Two motor controllers sit in a plastic box on a helicopter's flank, with its open side, 135 mm long and 53 high, facing outward; this part closes it and carries away their heat, some 20 W each, into the air that the rotors blow downward. Measured from the box's front end, the controllers' flat heat spreaders are centred at 37.5 and 90 mm at mid-height, each with four M3 threads 15 mm fore and aft and 12 mm up and down from its centre, and the box has screw bosses 5 mm from its ends and 4 mm from its top and bottom. Twenty are needed each year.

The lid itself is the heat sink, so no joint lies between sink and lid. I mill it from 6061 plate: 2 mm of base with fins 6 mm high on the outside. The fins stand upright, in line with the downward air.

All controller screws lie at multiples of 7.5 mm from the end, so I give the sixteen fins that pitch and set them half a step off. Each is 1.5 mm thick, and the 6 mm gaps just admit a 5.7 mm screw head. Fins and base offer about 17,300 mm² to the air, 2.4 times the flat lid; the running temperature is still to be measured. The outer fins stop short of the ends to leave room for the box screws. The inner face is milled last, so that it is flat where the heat spreaders touch it.

CAD program (FreeCAD, mm):

```python
"""Controller lid."""

import FreeCAD as App
import Part
from FreeCAD import Vector

ESC_BOX = (33, 135, 53)
LID_T, FIN_H, FIN_T, FIN_PITCH = 2, 6, 1.5, 7.5  # the lid is the controllers' heat sink, with upright fins in the downwash
ESCS_Y = (5 * FIN_PITCH, 12 * FIN_PITCH)
ESC_SCREWS = [(y * FIN_PITCH, z) for y in (-2, 2) for z in (-12, 12)]
X = Vector(1, 0, 0)


def holes(d, depth, way, *spots):
    return [Part.makeCylinder(d / 2, depth, Vector(*spot), way) for spot in spots]


ESC_LID_SCREWS = [(y, z) for y in (5, ESC_BOX[1] - 5) for z in (4, ESC_BOX[2] - 4)]
FINS_Y = [(k + 1.5) * FIN_PITCH for k in range(round(ESC_BOX[1] / FIN_PITCH) - 2)]
SINK_SCREWS = [(y + dy, ESC_BOX[2] / 2 + dz) for y in ESCS_Y for dy, dz in ESC_SCREWS]

w, length, h = ESC_BOX
lid = Part.makeBox(LID_T, length, h, Vector(w, 0, 0))
lid = lid.makeFillet(3, [e for e in lid.Edges if abs(e.Length - LID_T) < 1e-6])
fins = [Part.makeBox(FIN_H, FIN_T, h, Vector(w + LID_T, y - FIN_T / 2, 0)) for y in FINS_Y]
lid = lid.multiFuse(fins).removeSplitter()
lid = lid.cut(holes(3.2, LID_T, X, *[(w, y, z) for y, z in ESC_LID_SCREWS + SINK_SCREWS]))

result = lid
Part.show(result)
```
